Design the right-handed propeller for our ROV thrusters; five a year. It turns clockwise seen from astern, at 1,000 rpm, and should give 92 N for about 1.7 N m. Peaks are double that.

Measure z aft from the strut's rear face. The bearing housing's 40 mm spigot reaches z = 12. A steel collar, 34 mm across, has its aft face at z = 18. The 10 mm shaft carries a 4 x 28 mm cross pin at z = 21. A tail cone, 57 mm across, bears at z = 52, and the shaft's nut clamps cone and hub against the collar with 3 kN. The nozzle's throat is 200 mm, parallel from z = 18 to 52. Some units run in a 202.7 mm pipe instead. Sea water, grit, the odd strand of weed.

Five propellers don't pay for a mould, and twisted blades are slow to mill, so I print them in PA12 powder.

The diameter is 196 mm, which leaves 2 mm at the tips in the nozzle. Three broad blades at 130 mm pitch widen from 36 mm near the hub to about 100 mm at the tip, and thin from 7 to 3 mm. All of that stays inside the throat. At the hub's surface a blade is about 41 x 6.5 mm. A third of 92 N, acting some 39 mm further out, bends it with 1.2 N m: about 4 MPa, and 8 at peak.

The hub seats on the steel collar, where 3 kN make about 4 MPa. The pin lies in a slot 1 mm deeper than it needs, so it drives and takes none of the clamp. The slot is closed at both ends and keeps the pin in. A 43 mm recess clears the spigot.

CAD program (CadQuery, mm):

```python
"""Right propeller."""

from math import atan, degrees, pi
import cadquery as cq

SPIGOT_D = 40
SHANK_D = 10
PIN_Z = 21
PIN_D = 4
PIN_L = 28
THRUST_SEAT = (14, 18)
HUB_Z = (5, 52)
HUB_R = (31, 28.5)
PROP_R, PROP_PITCH, BLADES, BLADE_Z = 98, 130, 3, 32
BLADE_SECTIONS = [(22, 36, 7), (45, 52, 5.5), (72, 78, 4), (99, 104, 3)]   # radius, chord, thickness

hand = 1

sections = [
    cq.Workplane("YZ", origin=(r, 0, BLADE_Z))
    .slot2D(chord, thick, hand * degrees(atan(PROP_PITCH / (2 * pi * r))))
    .val()
    for r, chord, thick in BLADE_SECTIONS
]
blade = cq.Workplane(obj=cq.Solid.makeLoft(sections)).intersect(
    cq.Workplane("XY").circle(PROP_R).extrude(2 * HUB_Z[1])
)

part = (
    cq.Workplane("XZ")
    .polyline([(0, HUB_Z[0]), (HUB_R[0], HUB_Z[0]), (HUB_R[1], HUB_Z[1]), (0, HUB_Z[1])])
    .close()
    .revolve(360, (0, 0), (0, 1))
)
for i in range(BLADES):
    part = part.union(blade.rotate((0, 0, 0), (0, 0, 1), i * 360 / BLADES))

part = (
    part
    .cut(cq.Workplane("XY").circle(SHANK_D / 2 + 0.15).extrude(2 * HUB_Z[1]))
    .cut(cq.Workplane("XY").circle(SPIGOT_D / 2 + 1.5).extrude(THRUST_SEAT[1]))
    .cut(cq.Workplane("XY").rect(PIN_D + 0.3, PIN_L + 2).extrude(PIN_Z + PIN_D / 2 + 1))      # the pin drives, and takes none of the clamp
)

result = part
```
